- Brings the light of a small LED out through the nose of a toy quadcopter and closes the hole.
- Datum: a flat seat inside the nose, z 0, with z pointing forward along the hole's axis.
- Hole: 2.8 mm across, from the seat to the outer skin at about z 2.3.
- The lens goes in from inside, before the LED's board.
- The board's face is at z -2.8. Keep 1.5 mm in front of it free for the LED.
- The nose's skin slopes under the seat and comes within 0.85 mm below the axis there.
- It must not be pushed out or in by a knock on the nose.
- 100,000 a year.

A knock on the nose lands on this piece, so I choose clear polycarbonate, injection moulded.

The stem is 2.6 mm across, which gives 0.2 mm of play in the hole. It is 3.6 mm long and stands about 1.3 mm proud of the skin. Its front edge is rounded by 1.1 mm into a dome, which spreads the light and leaves no sharp corner.

Behind the seat a flange 3.5 mm across and 1 mm thick overlaps the hole by 0.35 mm all round the upper side, so the lens cannot come out forward. Glue on the flange keeps it from being pushed in. The flange leaves 1.8 mm for the LED.

A full flange would reach 1.75 mm below the axis and hit the sloping skin, which is only 0.85 mm away. It therefore has a flat 0.6 mm below the axis, which also sets which way up the lens goes.

The part in build123d (millimetres):

```python
"""Headlight lens."""

from functools import cache
from build123d import *

HEADLIGHT_D = 2.6
BOTTOM = (Align.CENTER, Align.CENTER, Align.MIN)


@cache
def make_headlight_lens():
    with BuildPart() as lens:
        Cylinder(HEADLIGHT_D / 2, 3.6, align=BOTTOM)
        fillet(lens.edges().sort_by(Axis.Z)[-1], HEADLIGHT_D / 2 - 0.2)
        with BuildSketch():
            Circle(HEADLIGHT_D / 2 + 0.45)
            split(bisect_by=Plane.XZ.offset(0.6), keep=Keep.BOTTOM)  # the flange's flat clears the chin
        extrude(amount=-1)
    return lens.part


result = make_headlight_lens()
```
